- A monitor's power lamp sits deep inside the housing, and its light has to reach the front. Datum: the front face of the bezel, z rearward, in mm.
- Bezel: 2.4 thick, with a 2.5 mm round hole on the part's axis. Key marks beside the hole stand 0.3 proud, and the lamp should match them.
- Circuit board: its front face is at z = 16.4. The lamp sits there on the axis, or up to 0.25 off it through the play of board and housing. It is up to 0.8 high and 1.3 wide, longer in the upright direction.
- Sideways room behind the bezel: 1.9 from the axis to the display, at worst, and 3 to the housing's wall.
- It must not fall out forward or push on the lamp.
- Indoor use, no load. One per monitor, 100,000 a year.

Clear polycarbonate carries the light and moulds well in so slim a shape. The front is a pin 2.4 mm across that passes through the bezel's hole and stands 0.3 mm proud, level with the key marks.

Behind the bezel the pipe steps up to 3.3 mm. The shoulder rests on the inner face, so the pipe can't come out forward, and it gives a surface for a little glue. A radius of 1.65 mm still clears the display at its worst position.

The stem tapers by 0.5 degrees toward the board and ends 0.3 mm short of it. A slot across its end, 2.2 mm wide and 0.9 mm deep, straddles the lamp. The slot's floor is 1.2 mm from the board, 0.4 mm clear of the tallest lamp, so the light enters at close range and the floor doesn't touch.

Sideways the lamp can sit 0.25 mm off the axis and the pin has 0.05 mm of play in its hole, 0.3 mm together. The slot leaves 0.43 mm beside the top of the widest lamp, so its sides stay clear. A slot 1.6 mm wide would leave only 0.13 mm, and a side of it could land on the lamp and push on it. The sides are still 0.4 mm thick at their middle, enough as they carry no load.

The mould parts at the shoulder, and the gate is there too, away from both lit ends.

The part in CadQuery (millimetres):

```python
"""Light pipe."""

from math import radians, tan
import cadquery as cq

WALL = 2.4
LAMP_D = 2.5
KEY_BOARD_Z = 16.4

end = KEY_BOARD_Z - 0.3
r = (LAMP_D - 0.1) / 2
top_r = 3.3 / 2 - (end - WALL) * tan(radians(0.5))

pipe = (
    cq.Workplane("XZ")
    .polyline([(0, -0.3), (r, -0.3), (r, WALL), (3.3 / 2, WALL), (top_r, end), (0, end)])
    .close()
    .revolve(360, (0, 0, 0), (0, 1, 0))
)

# it straddles the lamp, shut in by the key board
less = 0.9 * tan(radians(2))
slot = (
    cq.Workplane("XZ")
    .polyline([(-1.1, end), (1.1, end), (1.1 - less, end - 0.9), (-1.1 + less, end - 0.9)])
    .close()
    .extrude(2, both=True)
)

result = pipe.cut(slot)
```
